Three gears in a robot arm sit on keyed shaft ends. Each is kept from creeping off by one central screw, and this part goes under the screw's head.

- One part to suit all three gears: one has a Ø28 bore, two have Ø24.
- The keyway of the larger bore is 8 wide and reaches 17.3 mm from the axis.
- Each gear's face stands 1 mm proud of the shaft end.
- The shaft has an M8 thread, 19 deep. The screw is an M8x20 cap screw with a head 8 high and Ø13.
- At the tightest gear there are 16 mm between the gear's face and the next unit, for this part and the screw's head together.
- The gears are spur gears and make no thrust. They run in grease.
- 900 a year.

A standard M8 washer is 16 across and would drop into either bore, so this has to be a special one. It is a plain ring, laser-cut from C45 plate, with no second operation.

The outside is Ø38. That laps the face round the Ø28 bore by 5 mm and still covers the keyway's corners, which lie 17.8 from the axis. The hole is Ø9 for the M8 screw.

Because the gear stands 1 mm proud, the ring presses on the gear and never on the shaft. It has to bridge 7.5 mm from the screw's head to the edge of the larger bore, so it is 6 thick. With the head that makes 14 of the 16 mm available. The screw keeps 13 mm of thread in the shaft.

CAD program (CadQuery, mm):

```python
"""End washer."""

import cadquery as cq

CLEAR = {3: 3.4, 4: 4.5, 5: 5.5, 6: 6.6, 8: 9, 10: 11, 12: 13.5, 16: 17.5, 20: 22}

END_WASHER_D, END_WASHER_T = 38, 6


def make_end_washer():
    return (
        cq.Workplane("XY")
        .circle(END_WASHER_D / 2)
        .circle(CLEAR[8] / 2)
        .extrude(END_WASHER_T)
    )


result = make_end_washer()
```
